- Insulates the two coil sides that share a stator slot from its steel, in a 220 V inverter-fed motor. There are twelve slots, so 240,000 a year.
- The slot, from the motor's axis: its flanks are the sides of 5.4 mm teeth set 30° apart, from 23.8 to 33 mm along each tooth. Its floor peaks at radius 34.15, and corners are rounded 0.5 mm. The mouth is 2.4 mm wide at radius 23.3, and the backs of the tooth shoes run 2.4 mm from flank to mouth.
- The steel stack is 52 mm long. A 3 mm plastic insulator with the same slot shape lies on each end.
- A flat wedge 6.6 mm wide will close the slot from inside at radius 24.
- Wire is wound straight onto the liner; the winding is estimated to reach 121 °C.

Every tenth of a millimetre here is lost to copper, so the liner is a single 0.25 mm layer of PET film. It is cut on a steel-rule die and folded hot to the slot's shape, with 0.5 mm corners to match the steel.

It runs up both flanks and turns in over the backs of the shoes with lips 2.35 mm long, so the wire meets no bare steel near the mouth. The wedge laps both lips and closes the gap between them.

The length is 58 mm: the 52 mm stack plus 3 mm at each end. It ends flush with the insulators, which keeps 3 mm of surface between the coil and the steel's edge.

Polyester film is usually rated at 130 °C, only 9 °C above the estimate, so the winding's temperature has to be measured.

CAD program (FreeCAD, mm):

```python
"""Slot liner."""

import math
import FreeCAD as App
import Part
from FreeCAD import Vector

SLOTS = 12
STACK = 52
STATOR_BORE = 45
TOOTH_W = 5.4
TOOTH_NECK = 23.8  # where the tooth widens into its shoe
TOOTH_ROOT = 33
SLOT_MOUTH = (23.3, 2.4)  # radius and width
SLOT_R = 0.5
INSULATOR_T = 3  # the creepage path from coil to stack
LINER_T = 0.25
LINER_LIP = 2.35  # covers the back of the shoe
SLOT_PITCH = 360 / SLOTS
LINER_L = STACK + 2 * INSULATOR_T


def slot_corners():
    """One side of the slot whose middle lies on X: mouth, shoe, neck, root and the slot's bottom."""
    turn = App.Rotation(Vector(0, 0, 1), SLOT_PITCH / 2)
    on_tooth = lambda along: turn.multVec(Vector(along, -TOOTH_W / 2, 0))
    radius, width = SLOT_MOUTH
    return [
        Vector(STATOR_BORE / 2 - 1, width / 2, 0),
        Vector(radius, width / 2, 0),
        on_tooth(TOOTH_NECK),
        on_tooth(TOOTH_ROOT),
        Vector(TOOTH_ROOT / math.cos(math.radians(SLOT_PITCH / 2)), 0, 0),
    ]


def other_side(points):
    return [Vector(p.x, -p.y, 0) for p in points[-2::-1]]


def liner_corners():
    """The liner's outside, from one lip round the slot to the other."""
    _, shoe, neck, root, bottom = slot_corners()
    side = [neck + (shoe - neck).normalize() * LINER_LIP, neck, root, bottom]
    return side + other_side(side)


def rounded_edges(points, inset):
    """Lines and corner arcs along the points, moved into the slot by inset."""
    radius = SLOT_R - inset
    outward = [Vector(0, 0, 1).cross(b - a).normalize() for a, b in zip(points, points[1:])]
    edges = []
    start = points[0] - outward[0] * inset
    for corner, before, after in zip(points[1:-1], outward, outward[1:]):
        middle = (before + after).normalize()
        centre = corner - middle * (SLOT_R / middle.dot(before))
        arc_start = centre + before * radius
        arc_end = centre + after * radius
        edges.append(Part.LineSegment(start, arc_start).toShape())
        edges.append(Part.Arc(arc_start, centre + middle * radius, arc_end).toShape())
        start = arc_end
    edges.append(Part.LineSegment(start, points[-1] - outward[-1] * inset).toShape())
    return edges


corners = liner_corners()
outside = rounded_edges(corners, 0)
inside = rounded_edges(corners, LINER_T)
first_lip = Part.makeLine(inside[0].Vertexes[0].Point, outside[0].Vertexes[0].Point)
last_lip = Part.makeLine(outside[-1].Vertexes[-1].Point, inside[-1].Vertexes[-1].Point)

profile = Part.Face(Part.Wire(outside + [last_lip] + inside[::-1] + [first_lip]))
profile.translate(Vector(0, 0, -LINER_L / 2))
liner = profile.extrude(Vector(0, 0, LINER_L))

result = liner
Part.show(result)
```
